- Hinge pin between a cylinder's lug and the yoke that it pulls.
- Yoke: 26 mm thick, 8 mm hole, with a 16 mm slot across the middle, so it holds the pin by two 5 mm arms.
- Lug: 12 mm thick, 8 mm hole, centred in the slot between two M8 washers, each 1.6 mm thick; it must be free to swing slightly.
- Load: 1,300 N across the pin, reversing at each stroke.
- Room: 12 mm free above and below the yoke with the covers on. It goes in from above with them off, and must come out again for service.
- Dry air, 5 to 60 °C.
- 400 a year.

Shear is only 13 MPa, 1,300 N over two 8 mm sections. Bending between arms and lug is more: 650 N × 7.5 mm over 50 mm³ is about 100 MPa, still well below yield. So the pin can be plain 316L, turned and passivated, with its size set by the holes.

The shank is 7.96 mm across, 0.04 mm under the holes, so the lug swings without much knock at each reversal. A 12 mm head, 2.5 mm thick, rests on top of the yoke.

Below, a groove 0.8 mm wide and 6 mm across takes a push-on circlip. It starts 26.3 mm under the head, so the pin has at least 0.3 mm of end play and cannot squeeze the arms together. The shank is 30 mm long, which leaves 2.9 mm behind the groove to back the clip and still stays within the room below. A 0.5 mm chamfer leads it through yoke, washers and lug.

The part in CadQuery (millimetres):

```python
"""Coupling bolt."""

import cadquery as cq

PLAY = 0.04
CHAMFER = 0.5
YOKE_T = 26
BOLT_D, BOLT_L, BOLT_HEAD_D, BOLT_HEAD_T, CIRCLIP_D, CIRCLIP_W = 8, 30, 12, 2.5, 6, 0.8
CIRCLIP_Z = YOKE_T + 0.3

groove = (
    cq.Workplane("XY", origin=(0, 0, -CIRCLIP_Z - CIRCLIP_W))
    .circle(CIRCLIP_D)
    .circle(CIRCLIP_D / 2)
    .extrude(CIRCLIP_W)
)

head = cq.Workplane("XY").circle(BOLT_HEAD_D / 2).extrude(BOLT_HEAD_T)

bolt = (
    cq.Workplane("XY")
    .circle((BOLT_D - PLAY) / 2)
    .extrude(-BOLT_L)
    .edges("<Z")
    .chamfer(CHAMFER)
    .union(head)
    .cut(groove)
)

result = bolt
```
